This plate closes the top of the room in which a 200 mm shot blasting wheel turns. Take the wheel's axis as datum, with forward toward the wall being blasted. The side plates' inner faces stand 155 mm to either side, and the rear lid's face 120 mm behind. In front, the mouth plate's back leans 25°: it meets the roof's underside 164 mm ahead of the axis and lies further forward above. The opening that the shot passes through reaches 143 mm to either side there. The wheel must lift out through the roof. A round cover then fills the opening with a spigot 203.2 mm across and 10 mm deep; its 238 mm flange lies on top, 6 mm thick, and takes four M8 × 16 screws on a 222 mm circle, at 45° to the sides. A return duct's floor stands on the upper face from 147 mm ahead. Shot strikes both faces. Sixty are needed a year.

Shot hits this plate from below and again as it returns above, so it is 450 HB wear steel, laser cut, drilled and tapped, then welded in and painted. It is 10 mm thick to match the cover's spigot, which leaves the ceiling flush. The outline is 310 × 284 mm and fills the space between the side plates.

The 204 mm bore lets the wheel out with 2 mm to spare all round and holds the spigot with 0.4 mm. That leaves 18 mm of plate behind the bore, and the cover's flange ends 1 mm inside the rear edge.

The four M8 holes are tapped through. A 16 mm screw has 10 mm left below the flange, so it fills the thread and doesn't stand out into the shot. The front edge is cut square. Most of it lies bare in the mouth plate's opening, and only the last 12 mm at each end meet the plate. Against its lean only the lower corner touches there, and the upper corner stands 4 mm off.

The model, in OpenSCAD:

```openscad
// Housing roof.

$fn = 192;

TILT = 25;
PLATE = 10;
HEAVY = 12;

// The point that lies so far from another, at that angle.
function step(point, length, angle) =
    point + length * [cos(angle), sin(angle)];

// The v at which the level w meets the plane y, parallel to the wall.
//
// y runs square to the wall, v forward along this plate and w up, square to it.
// All start from the middle of the mouth, on the wall; the part itself starts from the wheel's axis, at its underside.
function v_at(y, w) = (y + w * sin(TILT)) / cos(TILT);

function ring(pcd, count, start = 45) =
    [for (k = [0 : count - 1]) step([0, 0], pcd / 2, start + 360 * k / count)];

HALF = 165;
INNER = HALF - PLATE;
FLOOR_W = -100;
ROOF_W = -10;
BACK_V = -382;
ROOM_W = [FLOOR_W + HEAVY, ROOF_W - PLATE];
WHEEL_V = -262;
MOUTH_Y = -80;
ROOF_BORE = 204;
COVER_HOLES = ring(222, 4);

// Round holes.
module holes(places, diameter) {
    for (place = places)
        translate(place)
            circle(d = diameter);
}

// A rectangle between two values of x and two of y.
module span(x, y) {
    translate([x[0], y[0]])
        square([x[1] - x[0], y[1] - y[0]]);
}

linear_extrude(height = PLATE)
    difference() {
        span([-INNER, INNER], [BACK_V - WHEEL_V, v_at(MOUTH_Y, ROOM_W[1]) - WHEEL_V]);
        holes([[0, 0]], ROOF_BORE);
        holes(COVER_HOLES, 8);
    }
```
